Background: a display hand's palm grips the ball of its wrist between two cheeks. This is the fixed one, on the little finger's side. Datum: the ball's centre; x to the back of the hand, y out through this cheek, z to the fingers.

Requirements:
- Ball: 41 mm across. An O-ring, 22 × 2 mm, sits between it and this cheek, squeezed 0.4 mm, and brakes the wrist.
- Axle along y: 5 mm in diameter, with a hexagon head 8 mm across flats and 2.8 mm high, its underside at y = 23.8 mm. It pulls toward the ball with 140 N and must not turn.
- Palm: held by an M2 × 12 screw along x at y = 24.5, z = 12.5 mm, its tip at x = 2.7 mm. The palm's clamping face is at x = −4.5 mm, and the palm is recessed to suit.
- The forearm's socket, in which the cheek's lower side swings 60° each way, is 33.6 mm across and reaches y = 27.7 mm.
- Torque from the palm: 0.6 N m about y.
- 200 a year, visible and painted.

A hollow seat, a ring groove and a domed outside in one small piece suit powder printing in PA12, with no mould to pay for. It is built dome down, so the axle's bore and the ring's groove come out round.

The outside is a solid of revolution about the bend axis, 32.8 mm across, so it swings in the forearm's socket without changing its gap. A round body cannot take torque from the palm. A lug, 8 mm thick, does that at the screw: 0.6 N m at 12.5 mm is 48 N. Its 3 mm hole takes a threaded brass insert, since an M2 thread in nylon would strip with use.

The seat clears the ball by 0.4 mm, so the rubber touches first. The groove's floor lies 1.6 mm from the ball, which squeezes the 2 mm cord by 0.4 mm.

A hexagon pocket, 8.2 mm across flats, keys the axle's head. Under it, at least 3 mm of nylon carries the pull.

CAD program (CadQuery, mm):

```python
"""Far side cheek."""

import math
import cadquery as cq

LEAD_IN = 0.3  # on bores, spigots and tongues

# A friction ring: an O-ring of 80 Shore A, fitted dry. This one lies in a groove round the cheek's seat.
CHEEK_RING = (22, 2, 0.4)  # bore, cord, squeeze
GROOVE = 1.27
RUN_PLAY = 0.2  # of a printed bore on a pivot screw or an axle
WRIST_BALL = 20.5
CHEEK_R, CHEEK_MID, CHEEK_POLE, CHEEK_EDGE = 16.4, 12, 27.3, 13.4
CHEEK_GAP = 0.4  # a cheek over the ball
HEEL_SCREW, LUG_X, LUG_R = (24.5, 12.5), (-4.5, 3.5), 3  # y and z of the heel screw; the cheek's lug
AXLE_D = 5
AXLE_HEX = 8
LUG_SIZE = (11, 8.5)
AXLE_SEAT = 23.8
INSERT_M2 = (2, 4, 3)

# x points down and y along the axle, so that seams lie underneath
UNDERNEATH = cq.Plane(origin=(0, 0, 0), xDir=(0, 0, -1), normal=(1, 0, 0))


def cheek_body():
    """A cheek with its lug, before the ball's seat is cut."""
    (y, z), (front, back) = HEEL_SCREW, LUG_X
    height = CHEEK_POLE - CHEEK_MID
    start = math.asin((CHEEK_EDGE - CHEEK_MID) / height)
    dome = (
        cq.Workplane(UNDERNEATH)
        .moveTo(0, CHEEK_EDGE)
        .lineTo(CHEEK_R * math.cos(start), CHEEK_EDGE)
        .ellipseArc(CHEEK_R, height, math.degrees(start), 90)
        .close()
        .revolve(360, (0, 0, 0), (0, 1, 0))
    )
    lug = (
        cq.Workplane("XY")
        .box(back - front, *LUG_SIZE, centered=False)
        .edges("|X")
        .fillet(LUG_R - 0.5)
        .translate((front, y + LUG_R - LUG_SIZE[0], z + LUG_R - LUG_SIZE[1]))
    )
    return dome.union(lug)


def wrist_cheek():
    """A cheek with its seat on the ball and the ring's groove."""
    ring_bore, cord, squeeze = CHEEK_RING
    mean = (ring_bore + cord) / 2
    reach = WRIST_BALL + cord / 2 - squeeze  # from the wrist's centre to the middle of the cord
    angle = -math.asin(mean / reach)
    middle = reach - cord / 2
    section = (
        cq.Sketch()
        .push([(middle * math.cos(angle), middle * math.sin(angle))])
        .rect(2 * cord, GROOVE * cord, angle=math.degrees(angle))
    )
    groove = cq.Workplane("YZ").placeSketch(section).revolve(360, (0, 0, 0), (1, 0, 0))
    seat = cq.Workplane(UNDERNEATH).sphere(WRIST_BALL + CHEEK_GAP)
    return cheek_body().cut(seat).cut(groove)


def insert_hole(size, clear, room):
    """A hole with a lead-in, along the heel screw's axis from the face of the lug."""
    radius, depth = size[2] / 2, size[1] + room
    return (
        cq.Workplane("XZ", origin=(LUG_X[0], *HEEL_SCREW))
        .polyline([
            (-clear, 0),
            (depth, 0),
            (depth, radius),
            (LEAD_IN, radius),
            (0, radius + LEAD_IN),
            (-clear, radius + LEAD_IN),
        ])
        .close()
        .revolve(360, (0, 0, 0), (1, 0, 0))
    )


axle = cq.Workplane("XZ").circle((AXLE_D + RUN_PLAY) / 2).extrude(-AXLE_SEAT)
axle_head = (
    cq.Workplane("XZ", origin=(0, AXLE_SEAT, 0))
    .polygon(6, (AXLE_HEX + 0.2) / math.cos(math.pi / 6))
    .extrude(-10)
)

result = (
    wrist_cheek()
    .cut(axle)
    .cut(insert_hole(INSERT_M2, clear=5, room=LUG_X[1] - LUG_X[0]))
    .cut(axle_head)
)
```
